This part closes the drive end of a servo motor, holds the front bearing and bolts the motor to a machine. Datum: mounting face and shaft axis; depths run into the motor, x and y as seen from the rear.
- Machine: 130 mm square flange, spigot 110 h7 standing 4 mm forward, four M8 bolts on a 145 circle at 45°, two M5 jacking screws.
- Bearing 62 x 16, front face 6 deep, clamped from the front by an M76 x 1.5 ring threaded to 4.5 deep.
- Frame: end face 11.5 deep, bore 120 H7, M5 threads at (-35, 57) and its three quarter turns, 3 mm dowel at (35, 57) standing out 3.
- Windings fill diameters 70 to 110 from 15 deep; the rotor starts at 25.5.
- Bearing load 1,080 N across, 490 N toward the machine; torque 43 Nm.
- Frame joint IP67.
- 10,000 a year.

The bolts and counterbores want a solid flange 11.5 mm thick. That is too thick for sound pressure casting, so the blank is gravity die-cast in A356, then turned on both sides and drilled.

Inside the flange the metal thins to a 4 mm web, stiffened by eight ribs. The bearing hub is 68 mm across, which passes inside the windings, and ends at 24.5, 1 mm short of the rotor. A lip 2.5 mm thick behind the seat backs the outer ring against the clamp. Thrust toward the machine goes through the clamping ring into its thread.

The register is 119.99 mm and 6 mm long, with a groove for an O-ring of 1.5 mm cord. Counterbores 6.5 deep sink the M5 heads below the mounting face and leave 5 mm under them. The dowel hole is 3.2 mm, loose, because the register does the centring and the dowel only clocks the shield.

CAD program (FreeCAD, mm):

```python
"""Front shield."""

import math

import FreeCAD as App
import Part
from FreeCAD import Vector

GRAVITY_STOCK = 1
LEAD_IN, ROOT = 0.5, 0.4  # chamfer of the bearing seat, spigot and register; radius in turned corners
CLEARANCE = {2.5: 2.9, 3: 3.4, 4: 4.5, 5: 5.5}
FLANGE, FLANGE_DIAGONAL, FLANGE_T, FLANGE_CORNER, FLANGE_EDGE, FLANGE_DRAFT = 130, 165, 11.5, 8, 1, 2
MOUNT_CIRCLE, MOUNT_HOLE = 145, 9
SPIGOT_R, SPIGOT_H, RIM_R, RECESS_Z = 54.99, 4, 51, -1.5
JACK_HOLES = [(-60, 47.5), (60, -47.5)]  # M5
SCREW_X, SCREW_Y, COUNTERBORE, COUNTERBORE_DEPTH = 35, 57, 11, 6.5
SHIELD_SCREWS = [(-SCREW_X, SCREW_Y), (SCREW_Y, SCREW_X), (SCREW_X, -SCREW_Y), (-SCREW_Y, -SCREW_X)]
MOUTHS = (MOUNT_HOLE + 0.6, COUNTERBORE + 0.4, 6)  # chamfers of the mounting holes, counterbores and jacking holes
DOWEL_AT = (SCREW_X, SCREW_Y)
DOWEL_SLIP = 3.2
DOWEL_SLIP_DEPTH = 3.6
BORE_R = 60
REGISTER_PLAY = 0.01
REGISTER_IN_R = 57
REGISTER_L = 6
REGISTER_R = BORE_R - REGISTER_PLAY / 2
GROOVE_W = 2
GROOVE_DEPTH = 1.15
GROOVE_OFF = 1.5
FRONT_OD = 62
FRONT_W = 16
FRONT_Z = 6
SEAT_PLAY = 0.02
FRONT_BACK = FRONT_Z + FRONT_W
FRONT_SEAT_R = (FRONT_OD + SEAT_PLAY) / 2
NUT_R = 38
NUT_PITCH = 1.5
NUT_BACK = 4.5
WEB_T, RIB_T, RIBS = 4, 3, 8
RELIEF_R, RELIEF_Z, COLLAR_R, COLLAR_Z = 38.2, 7.5, 42, 11
FRONT_HUB_R, FRONT_HUB_END, LIP_R = 34, 24.5, 27.5

ORIGIN, AXIS = Vector(0, 0, 0), Vector(0, 0, 1)


def polar(r, angle):
    return r * math.cos(math.radians(angle)), r * math.sin(math.radians(angle))


def lean(height, angle):
    return height * math.tan(math.radians(angle))


def turned(points):
    """A round piece whose half section has corners (r, z) or (r, z, radius)."""
    corners = [Vector(p[0], 0, p[1]) for p in points]
    edges, ends = [], []
    for i, point in enumerate(points):
        corner = corners[i]
        if len(point) < 3:
            ends.append((corner, corner))
            continue
        radius = point[2]
        to_last = (corners[i - 1] - corner).normalize()
        to_next = (corners[(i + 1) % len(corners)] - corner).normalize()
        half = to_last.getAngle(to_next) / 2
        length = radius / math.tan(half)
        start, end = corner + to_last * length, corner + to_next * length
        middle = corner + (to_last + to_next).normalize() * (radius / math.sin(half) - radius)
        ends.append((start, end))
    for i, (start, end) in enumerate(ends):
        if len(points[i]) > 2:
            radius = points[i][2]
            corner = corners[i]
            to_last, to_next = (start - corner).normalize(), (end - corner).normalize()
            half = to_last.getAngle(to_next) / 2
            middle = corner + (to_last + to_next).normalize() * (radius / math.sin(half) - radius)
            edges.append(Part.Arc(start, middle, end).toShape())
        edges.append(Part.makeLine(end, ends[(i + 1) % len(ends)][0]))
    return Part.Face(Part.Wire(edges)).revolve(ORIGIN, AXIS, 360)


def drilled(d, depth):
    return turned([(0, 0), (d / 2, 0), (d / 2, -depth), (0, -depth - lean(d / 2, 20))])


def through(d, x, y):
    return Part.makeCylinder(d / 2, 60, Vector(x, y, -20))


def groove(r, z, depth=GROOVE_DEPTH):
    """Corners of an O-ring groove in a spigot of radius r, from z toward the rear; in a bore its depth is negative."""
    return [(r, z), (r - depth, z), (r - depth, z + GROOVE_W), (r, z + GROOVE_W)]


def arc(centre, r, start, end):
    return Part.Arc(*[centre + Vector(*polar(r, a), 0) for a in (start, (start + end) / 2, end)]).toShape()


def flange_outline(z, inset):
    """Square with round corners, blended into its sides."""
    blend_at = FLANGE_DIAGONAL / 2 - FLANGE_CORNER
    angle = math.degrees(math.acos((FLANGE / 2 - FLANGE_CORNER) / blend_at))
    blend = FLANGE_CORNER - inset
    edges = []
    for side in (0, 90, 180, 270):
        first, last = side + angle, side + 90 - angle
        edges.append(arc(Vector(*polar(blend_at, first), z), blend, side, first))
        edges.append(arc(Vector(0, 0, z), FLANGE_DIAGONAL / 2 - inset, first, last))
        edges.append(arc(Vector(*polar(blend_at, last), z), blend, last, side + 90))
        start = Vector(*polar(blend_at, last), z) + Vector(*polar(blend, side + 90), 0)
        end = Vector(*polar(blend_at, side + 90 + angle), z) + Vector(*polar(blend, side + 90), 0)
        edges.append(Part.makeLine(start, end))
    return Part.Wire(edges)


def rib_outline(z, inset):
    x1, x2 = COLLAR_R - 2 + inset, REGISTER_IN_R + 2 - inset
    y = (RIB_T + 1) / 2 - inset
    return Part.makePolygon([Vector(x1, -y, z), Vector(x2, -y, z), Vector(x2, y, z), Vector(x1, y, z), Vector(x1, -y, z)])


FRONT_GROOVE_Z = FLANGE_T + GROOVE_OFF
FRONT_REGISTER_END = FLANGE_T + REGISTER_L
SWEEP_R = FLANGE_DIAGONAL / 2 + 2  # clear of every corner
MOUNT_HOLES = [polar(MOUNT_CIRCLE / 2, 45 + 90 * k) for k in range(4)]


def front_shield_casting():
    web, seat = RECESS_Z + WEB_T, FRONT_SEAT_R - GRAVITY_STOCK
    core, register = NUT_R - 0.65 * NUT_PITCH - GRAVITY_STOCK, REGISTER_R + GRAVITY_STOCK
    face, back = -GRAVITY_STOCK, FLANGE_T + GRAVITY_STOCK
    widest = flange_outline(FLANGE_EDGE, 0)
    flange = Part.makeLoft([widest, flange_outline(back, lean(back - FLANGE_EDGE, FLANGE_DRAFT))], True, True)
    edge = Part.makeLoft([flange_outline(face, lean(FLANGE_EDGE - face, 45)), widest], True, True)
    flange = flange.fuse(edge).cut(through(2 * (REGISTER_IN_R + 1), 0, 0))
    # spigot, web, bearing hub and register
    body = turned([
        (core + 0.3, RECESS_Z), (RIM_R - 0.3, RECESS_Z, 0.8), (RIM_R, -SPIGOT_H), (SPIGOT_R + GRAVITY_STOCK - 0.2, -SPIGOT_H),
        (SPIGOT_R + GRAVITY_STOCK, face), (register + 0.2, face), (register + 0.2, back),
        (register, FRONT_REGISTER_END), (REGISTER_IN_R, FRONT_REGISTER_END), (REGISTER_IN_R - 0.7, web, 2),
        (COLLAR_R + 0.5, web, 2), (COLLAR_R, COLLAR_Z, 2), (FRONT_HUB_R + 0.5, COLLAR_Z, 2), (FRONT_HUB_R, FRONT_HUB_END, 0.8),
        (LIP_R + 0.3, FRONT_HUB_END), (LIP_R, FRONT_BACK - GRAVITY_STOCK), (seat - 0.5, FRONT_BACK - GRAVITY_STOCK, 1.5),
        (seat, RELIEF_Z - GRAVITY_STOCK), (core - 0.2, RELIEF_Z - GRAVITY_STOCK, 1.5)])
    top = COLLAR_Z - 2.5
    rib = Part.makeLoft([rib_outline(web, 0), rib_outline(top, lean(top - web, 3))], True, True)
    ribs = [rib.rotated(ORIGIN, AXIS, 360 / RIBS * k) for k in range(RIBS)]
    return flange.fuse(body).removeSplitter().multiFuse(ribs).removeSplitter()


shield = front_shield_casting()
# mounting face and spigot
shield = shield.cut(turned([(SPIGOT_R - LEAD_IN, -SPIGOT_H), (SPIGOT_R, LEAD_IN - SPIGOT_H), (SPIGOT_R, 0, ROOT), (SWEEP_R, 0), (SWEEP_R, -SPIGOT_H)]))
# thread for the nut, its relief, and the bearing seat
shield = shield.cut(turned([(0, RECESS_Z), (NUT_R, RECESS_Z), (NUT_R, NUT_BACK), (RELIEF_R, NUT_BACK), (RELIEF_R, RELIEF_Z),
                            (FRONT_SEAT_R + LEAD_IN, RELIEF_Z), (FRONT_SEAT_R, RELIEF_Z + LEAD_IN), (FRONT_SEAT_R, FRONT_BACK, ROOT), (0, FRONT_BACK)]))
# back face, register and O-ring groove
shield = shield.cut(turned([(SWEEP_R, FLANGE_T), (REGISTER_R, FLANGE_T, ROOT), *groove(REGISTER_R, FRONT_GROOVE_Z), (REGISTER_R, FRONT_REGISTER_END - LEAD_IN),
                            (REGISTER_R - LEAD_IN, FRONT_REGISTER_END), (SWEEP_R, FRONT_REGISTER_END)]))
for holes, d in zip((MOUNT_HOLES, SHIELD_SCREWS, JACK_HOLES), (MOUNT_HOLE, CLEARANCE[5], 5)):
    shield = shield.cut([through(d, x, y) for x, y in holes])
shield = shield.cut([Part.makeCylinder(COUNTERBORE / 2, 2 * COUNTERBORE_DEPTH, Vector(x, y, -COUNTERBORE_DEPTH)) for x, y in SHIELD_SCREWS])
for holes, d in zip((MOUNT_HOLES, SHIELD_SCREWS, JACK_HOLES), MOUTHS):
    shield = shield.cut([Part.makeCone(d / 2, 0, d / 2, Vector(x, y, 0)) for x, y in holes])
shield = shield.cut(drilled(DOWEL_SLIP, DOWEL_SLIP_DEPTH).translated(Vector(*DOWEL_AT, FLANGE_T)))

result = shield.removeSplitter()
Part.show(result)
```
